Two circuit boards in a disinfection robot need a housing that keeps out drips and peroxide vapour. From the housing's centre, the boards, 136 × 70 mm, lie at y = ±39, each on four pressed-in standoffs at ±63 and ±30 about its own centre. Four M4 hex spacers, 50 mm long, at x ±77, y ±75 hold the housing to the deck and carry a flat lid with a 3 mm foam gasket. Thirteen finished looms, too thickly plugged for closed holes, leave in 12 mm slit grommets centred 34 mm up, whose straight-sided upper part reaches 15.5 mm above that centre: five forward, two backward, three to each side. Frame posts leave 180 × 180 mm free. 200 are needed a year.

I fold the box from one 1.52 mm sheet of 5052, which bends without cracking at a 2 mm radius, and anodise it against the vapour. It measures 172 × 168 mm, so it passes between the posts with 4 mm to spare on the tighter sides.

The walls are 49.5 mm high. The spacers hold the lid at 51.5 mm, so the 3 mm gasket is squeezed by about 1 mm, and the screws clamp on steel instead of foam.

Each loom gets a notch 12 mm wide, open at the top. The loom drops in with its plugs fitted, its grommet fills the notch up to the top of the wall, and the gasket closes over the grommet. Laser cutting makes all thirteen notches and the holes in the flat. The slits left at the folded corners get a bead of sealant, and the openings at their feet, about 4.5 mm wide and high, are filled with it.

The part in build123d (millimetres):

```python
"""Electronics box."""

import math
from build123d import *

UP = (0, 0, 1)
BACK = (1, 0, 0)
FORWARD = (-1, 0, 0)
RIGHT = (0, 1, 0)
LEFT = (0, -1, 0)
SIDES = (-1, 1)  # left, right
CUT = Mode.SUBTRACT


def pair(x, y):
    return [(x, -y), (x, y)]


def corners(x, y):
    return pair(-x, y) + pair(x, y)


def polar(r, angle):
    return r * math.cos(math.radians(angle)), r * math.sin(math.radians(angle))


def about(centre, points, angle=0):
    """A hole pattern, turned by angle and moved to centre."""
    c, s = polar(1, angle)
    return [(centre[0] + x * c - y * s, centre[1] + x * s + y * c) for x, y in points]


THIN = 1.52
BEND_R = 2
BOX, BOX_H, BOX_POSTS = (86, 84), 49.5, corners(77, 75)  # half sizes
ENTRY_Z = 34
ENTRY_D = 12
BOARD_Y = 39
BOARD_HOLES = corners(63, 30)
CAN_BUS, HEAD_NETS = "CANH CANL GND", "+24F GND GLOW SEEN1 SEEN2"
SENSOR_NETS = "+5V GND CLIFF{0}1 +5V GND CLIFF{0}2 +5V GND CLIFF{0}3 BUMP{0} LINK{0}1 LINK{0}1 LINK{0}2 LINK{0}2 GND"  # the bump switches of a side are in series
SOCKETS = {  # of the made boards: reference, JST series, place, the box wall that the cable leaves by, nets
    "Control board": {"supply": ("J1", "VH", (50, -12), BACK, "+24V GND"),
                      "bus": ("J2", "PH", (20, 22), None, CAN_BUS),
                      "left sensors": ("J3", "PHD", (-54, -22), FORWARD, SENSOR_NETS.format("L") + " CHARGING GND -"),
                      "right sensors": ("J4", "PHD", (-54, 22), FORWARD, SENSOR_NETS.format("R") + " -"),
                      "status": ("J5", "PH", (-36, -19), LEFT, "SAFE GND"),
                      "serial": ("J6", "XH", (-10, -19), LEFT, "TX RX GND"),
                      "floor": ("J7", "PH", (-54, 0), FORWARD, "+5V GND FLOOR"),
                      "rear sensors": ("J8", "PH", (16, -21), LEFT, "+5V GND ECHO +5V GND DOCK")},
    "Process board": {"supply": ("J1", "VH", (50, -12), BACK, "+24S GND +24V GND"),
                      "bus": ("J2", "PH", (20, -22), None, CAN_BUS),
                      "driver": ("J3", "PH", (-48, 20), RIGHT, CAN_BUS),
                      "tank": ("J4", "PH", (-22, 20), RIGHT, "+24P PUMP LEAK GND FULL EMPTY GND HATCH GND"),
                      "neck": ("J5", "PH", (26, 20), RIGHT, "A1 A2 B1 B2 +5V GND HOME " + HEAD_NETS),
                      "evaporator": ("J6", "XH", (-54, -14), FORWARD, "PT GND +24P HEAT +24S BLOWER +5V GND SDA SCL +3V3 FLOW"),
                      "bands": ("J7", "PH", (-54, 10), FORWARD, "+24F LIGHT +24F LIGHT")},
    "Face board": {"neck": ("J1", "PH", (22, -46), None, HEAD_NETS)}}
BOX_ENTRIES = {(board, name): (way[0] * BOX[0] or x, way[1] * BOX[1] or y + s * BOARD_Y, way)
               for board, s in zip(SOCKETS, SIDES) for name, (_, _, (x, y), way, _) in SOCKETS[board].items() if way}


def block(x0, x1, y0, y1, z0, z1, mode=Mode.ADD):
    with Locations(((x0 + x1) / 2, (y0 + y1) / 2, (z0 + z1) / 2)):
        Box(abs(x1 - x0), abs(y1 - y0), abs(z1 - z0), mode=mode)


def holes(d, points, z0=-50, z1=50):
    with Locations(*[(x, y, (z0 + z1) / 2) for x, y in points]):
        Cylinder(d / 2, z1 - z0, mode=CUT)


def pad(size, r, z0, z1, plane=Plane.XY, mode=Mode.ADD):
    """A rectangle with corners of radius r, or a slot if r is None, from z0 to z1 over a plane."""
    with BuildSketch(plane.offset(z0)) as outline:
        RectangleRounded(*size, r) if r else SlotOverall(*size)
    extrude(outline.sketch, z1 - z0, dir=plane.z_dir, mode=mode)


def folded(path, t, width, plane=Plane.XZ):
    """Sheet bent square along a path; the metal lies to the path's left."""
    points = [Vector(p) for p in path]
    ways = [(b - a).normalized() for a, b in zip(points, points[1:])]
    lefts = [Vector(-w.Y, w.X) * t for w in ways]
    others = [p + a + b for p, a, b in zip(points, [Vector()] + lefts, lefts + [Vector()])]
    with BuildSketch(plane) as section:
        Polygon(*points, *others[::-1], align=None)
        for a, b, p, q in zip(ways, ways[1:], points[1:], others[1:]):
            for corner, r in zip((p, q) if a.cross(b).Z > 0 else (q, p), (BEND_R + t, BEND_R)):
                fillet(section.vertices().sort_by_distance(corner)[0], r)
    extrude(section.sketch, width / 2, both=True)


(x, y), bend = BOX, BEND_R + THIN
with BuildPart() as part:
    folded([(-x, BOX_H), (-x, 0), (x, 0), (x, BOX_H)], THIN, 2 * (y - bend - 1))
    folded([(-y, BOX_H), (-y, 0), (y, 0), (y, BOX_H)], THIN, 2 * (x - bend - 1), Plane.YZ)
    for s in SIDES:  # the walls run on past the bends; the slits at the corners get a bead of sealant
        block(s * x, s * (x - THIN), THIN + 0.3 - y, y - THIN - 0.3, bend + 1, BOX_H)
        block(THIN + 0.3 - x, x - THIN - 0.3, s * y, s * (y - THIN), bend + 1, BOX_H)
    holes(4.5, BOX_POSTS, 0, THIN)
    holes(4.2, [p for c in pair(0, BOARD_Y) for p in about(c, BOARD_HOLES)], 0, THIN)
    for u, v, way in BOX_ENTRIES.values():
        pad((2 * (BOX_H - ENTRY_Z) + ENTRY_D, ENTRY_D), None, -THIN, 0, Plane((u, v, BOX_H), x_dir=UP, z_dir=way), CUT)

result = part.part
```
